- Output of a robot joint: takes 204 N m peak between the gear and the link bolted to the flange. At J3 that is the next link; at J1 and J2 it is the one before, and the housing turns. Three per arm, 1,500 a year.
- Datum: end face of that link's collar, z = 0; the gear is at +z.
- Gear: face at z = 4, 85 h6 outside, sixteen M4 threads on a 77 circle from 0°; M4 × 16 screws, put in from the link's side. The motor shaft's nose, 22 across, turns in the middle and comes to z = 2. A 1 mm O-ring in the gear's face, on a 68 circle, seals on the flange.
- Collar: bore 96 H6 for 9 mm, then 94, 14.5 deep; sixteen radial M4 × 12 screws from 11.25° at z = -5.5, heads bearing at radius 51.8 in pockets 12.5 wide, open to the end face; slot for a 3 mm pin at 0°, z = -2.6. A 1.5 mm O-ring seals on the 94 bore.
- Housing: turns against it, 110 bore. A PTFE ring, 1 thick, on a 1.5 mm O-ring closes the gap, between z = 0 and 3.
- Centre: a 9.99 mm cable tube, bonded, its end at z = -7, over a plastic bush with a 1 mm head and 9.12 stem.

Two rings of sixteen M4 screws meet in this piece, one along the axis and one across it. I set the radial threads half a pitch round, so they pass between the counterbores with about 1.8 mm of metal. Those thin walls beside loaded threads are why I choose 7075-T6. It is turned in two chuckings, drilled in a jig and anodised.

The gear's screws clamp 8 mm of flange. At 4 kN each they hold 16 × 4,000 × 0.15 × 0.0385 = 370 N m by friction, against the 204 N m peak. A lip 1.5 mm high centres the flange on the gear's 85 mm rim.

The spigot is 14 mm long. Its thinner tip carries the O-ring, which so clears the screw holes on its way in. On the rim an open groove, 2 mm wide, holds the O-ring behind the PTFE ring; the collar's end face keeps both in, on the sixteen lands between its screw pockets. The centre is a solid web, bored for the tube and stepped for the bush.

CAD program (CadQuery, mm):

```python
"""Large output flange. Here z = 0 is the joint's centre: the brief's datum lies at z = -68.5, with the gear at +z in both."""

import cadquery as cq

r, seam_z, band = 58, -68.5, 2
spigot_r, spigot, fit, seam_screws, screw, seam_screw, seam_screw_at = 48, 14, 9, 16, 4, 12, 5.5  # seam under the band
recess_r = 30
gear_r, gear_screw_r = 55, 51  # hat gear unit
spline_z, spline_r = -64.5, 42.5
spline_screw_r, spline_screws, spline_screw, spline_thread = 38.5, 16, 16, 8
pitch, tap_drill, clearance, head, counterbore = 0.7, 3.3, 4.5, 7, 7.5  # M4
LEAD_IN = 0.5  # chamfer of spigots and seats
SLIP = 0.04
SEAM_FIT = 0.005
PIN_PRESS = 0.01
BOND = 0.025  # glue line
PIN_D = 3
PIN_SUNK = 4.3
PIN_AT = 2.6
GROOVE = 2
GROOVE_DEEP = 1.15
GROOVE_LAND = 1.2
TIP_STEP = 1
SLIDE, SLIDE_GLAND = 1, 1.25  # seal of each turning gap: a PTFE ring, and the room of the O-ring that presses it into the housing
PILOT = 1.5
TUBE_R = 5
BUSH_SEAT_R = 4.6
BUSH_SEAT = 1.5
BUSH_HEAD = 1

tube_z = seam_z - spigot + 7
bush_z = tube_z - BUSH_HEAD
tip_r = spigot_r - TIP_STEP
groove_r = tip_r - GROOVE_DEEP
head_r = r - band - screw - 0.2  # where the heads of a seam's screws bear
slide_r = gear_r - SLIDE
slide_ring_high = spline_z - seam_z - 1
seam_thread = seam_screw - (head_r - spigot_r) + 2 * pitch  # two pitches past the screw's tip
spline_seat_z = spline_z - spline_screw + spline_thread  # where the heads of the screws between output flange and circular spline bear


def profile(*corners):
    """Half section of a round piece. A corner is (r, z), or (r, z, chamfer)."""
    places = [cq.Vector(c[0], c[1]) for c in corners]
    points = []
    for i, corner in enumerate(corners):
        here, before, after = places[i], places[i - 1], places[(i + 1) % len(places)]
        if len(corner) == 3:
            points += [here + (before - here).normalized() * corner[2], here + (after - here).normalized() * corner[2]]
        else:
            points.append(here)
    return cq.Workplane("XZ").polyline(points).close()


end, step, floor = seam_z - spigot, seam_z + slide_ring_high, spline_z - 3
lip, gland = gear_screw_r - head / 2 - 1.2, slide_r - SLIDE_GLAND

# A spigot's outside, from its tip over the O-ring's groove and the close fit to its shoulder.
thin, fit_r = tip_r - SLIP, spigot_r - SEAM_FIT
near, far = end + GROOVE_LAND, end + GROOVE_LAND + GROOVE
spigot_corners = [
    (thin, end, LEAD_IN), (thin, near), (groove_r, near), (groove_r, far), (thin, far),
    (thin, seam_z - fit), (fit_r, seam_z - fit, LEAD_IN), (fit_r, seam_z),
]

part = profile(
    (BUSH_SEAT_R, bush_z - BUSH_SEAT), (recess_r, bush_z - BUSH_SEAT), (recess_r, end, 0.3), *spigot_corners,
    (gland, seam_z, 0.2), (gland, seam_z + GROOVE), (slide_r - 0.2, seam_z + GROOVE), (slide_r - 0.2, step),
    (gear_r - 0.3, step), (gear_r - 0.3, spline_z), (lip, spline_z), (lip, spline_z + PILOT),
    (spline_r, spline_z + PILOT, 0.3), (spline_r, spline_z), (recess_r, spline_z), (recess_r, floor), (TUBE_R + BOND, floor, 0.3),
    (TUBE_R + BOND, bush_z), (BUSH_SEAT_R, bush_z),
).revolve(360, (0, 0, 0), (0, 1, 0))

part = (
    part.faces("<Z").workplane(origin=(0, 0, end))
    .polarArray(spline_screw_r, 0, 360, spline_screws)
    .cboreHole(clearance, counterbore, spline_seat_z - end)
)

# Radial threads and pin hole of the spigot
seam_plane = cq.Workplane("YZ", origin=(spigot_r, 0, seam_z - seam_screw_at))
tapped_hole = (
    seam_plane.circle(screw / 2).extrude(-seam_thread)
    .union(seam_plane.circle(tap_drill / 2).extrude(-(seam_thread + 3 * pitch)))
)
for k in range(seam_screws):
    part = part.cut(tapped_hole.rotate((0, 0, 0), (0, 0, 1), (k + 0.5) * 360 / seam_screws))

pin_hole = cq.Workplane("YZ", origin=(spigot_r, 0, seam_z - PIN_AT)).circle(PIN_D / 2 - PIN_PRESS).extrude(-PIN_SUNK)
result = part.cut(pin_hole)
```
